Please design the first reduction gear of a micro servo. It spins at 7,900 rpm on a fixed, greased 0.99 mm pin and passes on about 0.008 N m at stall.

Heights start at the pad it runs on. It is driven by a motor pinion of module 0.2, 9 teeth, shift +0.45, standing from -0.05 to 1.15 mm, 5.6 mm away. On the opposite side, 5.75 mm away, it drives a wheel of module 0.2, 47 teeth, shift -0.84, lying from 1.0 to 1.9 mm and overlapping this gear in plan. Another gear on the same pin rests on its top end at 2.3 mm. Keep 0.4 mm between wheels that overlap. 50,000 a year.

Two meshes at different heights mean a wheel and a pinion on one bore. The centres fix the counts: 47 teeth against the motor, and 11 against the next wheel.

At module 0.2 I mould the two as one piece in 420 stainless and harden it, which avoids a press joint on a 2.8 mm pinion. The bore is cored and reamed to 1.01 mm, for 0.02 mm of play.

The wheel's face is only 0.6 mm. That leaves the 0.4 mm to the wheel above, and the motor's tooth force is just 2 N. The pinion runs on to 2.3 mm, where it carries the gear above.

The pinion has a shift of +0.6, which puts its root at 1.94 mm and leaves 0.46 mm of rim. Its tips are topped slightly for a wider land. Tooth ends are chamfered 0.15 mm so that the gears drop into mesh.

The model, in FreeCAD:

```python
"""Gear A."""

import math
import FreeCAD as App
import Part
from FreeCAD import Vector

LEAD_IN = 0.3
GEAR_PLAY = 0.02
DECK_FLOOR = 15.5
THRUST_H = 0.2
PRESSURE_ANGLE, TOPPING, ROOT_FILLET, TOOTH_CHAMFER = 20, 0.15, 0.3, 0.15
WHEEL_A = (0.2, 47, -0.45, 0.03)
PINION_A = (0.2, 11, 0.6, 0.01)
FACE_A = 0.6
FACE_B = 0.9
LAYER_GAP = 0.4
A_Z = DECK_FLOOR + THRUST_H
B_Z = A_Z + FACE_A + LAYER_GAP
C_Z = B_Z + FACE_B + LAYER_GAP
PINION_A_L = C_Z - A_Z
PIN_D = 0.99
PIN_BORE = PIN_D + GEAR_PLAY


def tip_d(gear):
    module, teeth, shift, _ = gear
    return module * (teeth + 2 + 2 * shift - 2 * TOPPING * (shift > 0))


def root_d(gear):
    module, teeth, shift, _ = gear
    return module * (teeth - 2.5 + 2 * shift + 2 * TOPPING * (shift < 0))


def flank(gear, radius):
    """Half the angle that an involute tooth takes up at a radius."""
    module, teeth, shift, thinning = gear
    alpha = math.radians(PRESSURE_ANGLE)
    base = module * teeth / 2 * math.cos(alpha)
    roll = math.acos(min(base / radius, 1))
    thick = module * (math.pi / 2 + 2 * shift * math.tan(alpha)) - thinning
    return thick / (module * teeth) + math.tan(alpha) - alpha - math.tan(roll) + roll


def polar(radius, angle):
    return Vector(radius * math.cos(angle), radius * math.sin(angle), 0)


def arc(a, b, c):
    return Part.Arc(a, b, c).toShape()


def radius_arc(start, end, radius):
    """The short arc between two points, bulging to the left if the radius is positive."""
    chord = end - start
    sagitta = abs(radius) - math.sqrt(radius**2 - (chord.Length / 2) ** 2)
    bulge = Vector(-chord.y, chord.x, 0) * (math.copysign(sagitta, radius) / chord.Length)
    return arc(start, (start + end) * 0.5 + bulge, end)


def tooth_gaps(gear):
    """All the gaps of a gear, with filleted roots and a tooth on +x."""
    module, teeth, *_ = gear
    root, tip, pitch, blend = root_d(gear) / 2, tip_d(gear) / 2 + 0.01, 2 * math.pi / teeth, ROOT_FILLET * module
    start = max(root + blend, module * teeth / 2 * math.cos(math.radians(PRESSURE_ANGLE)))
    radii = [start + (tip - start) * (k / 4) ** 1.5 for k in range(5)]
    side = [(root, flank(gear, start) + blend / root), (root + blend, flank(gear, start)), *((r, flank(gear, r)) for r in radii)]
    near, far = [polar(r, angle) for r, angle in side], [polar(r, pitch - angle) for r, angle in side]
    flanks = []
    for (foot, heel, *involute), sense in ((near, -1), (far, 1)):
        edges = [radius_arc(foot, heel, sense * blend)]
        if start > root + blend:
            edges.append(Part.LineSegment(heel, involute[0]).toShape())
        edges.append(arc(*involute[:3]))
        edges.append(arc(*involute[2:]))
        flanks.append(edges)
    near_edges, far_edges = flanks
    apex = polar(tip + module, pitch / 2)
    gap = Part.Face(Part.Wire([
        arc(near[0], polar(root, pitch / 2), far[0]),
        *far_edges,
        Part.LineSegment(far[-1], apex).toShape(),
        Part.LineSegment(apex, near[-1]).toShape(),
        *reversed(near_edges),
    ]))
    return [gap.rotated(Vector(0, 0, 0), Vector(0, 0, 1), 360 * k / teeth) for k in range(teeth)]


wheel = WHEEL_A
face = FACE_A
pinion = PINION_A
length = PINION_A_L
bore = PIN_BORE

# Half section of the bored blank, on -x, where both gears have a gap
wheel_r, pinion_r, bore_r = tip_d(wheel) / 2, tip_d(pinion) / 2, bore / 2
section = [
    (bore_r, 0),
    (wheel_r - TOOTH_CHAMFER, 0),
    (wheel_r, TOOTH_CHAMFER),
    (wheel_r, face),
    (pinion_r, face),
    (pinion_r, length - TOOTH_CHAMFER),
    (pinion_r - TOOTH_CHAMFER, length),
    (bore_r + LEAD_IN, length),
    (bore_r, length - LEAD_IN),
    (bore_r, 0),
]
profile = Part.Face(Part.makePolygon([Vector(-r, 0, z) for r, z in section]))
gear = profile.revolve(Vector(0, 0, 0), Vector(0, 0, 1), 360)

gear = gear.cut([gap.extrude(Vector(0, 0, face)) for gap in tooth_gaps(wheel)])
gear = gear.cut([
    gap.translated(Vector(0, 0, face)).extrude(Vector(0, 0, length - face))
    for gap in tooth_gaps(pinion)
])

result = gear.removeSplitter()
Part.show(result)
```
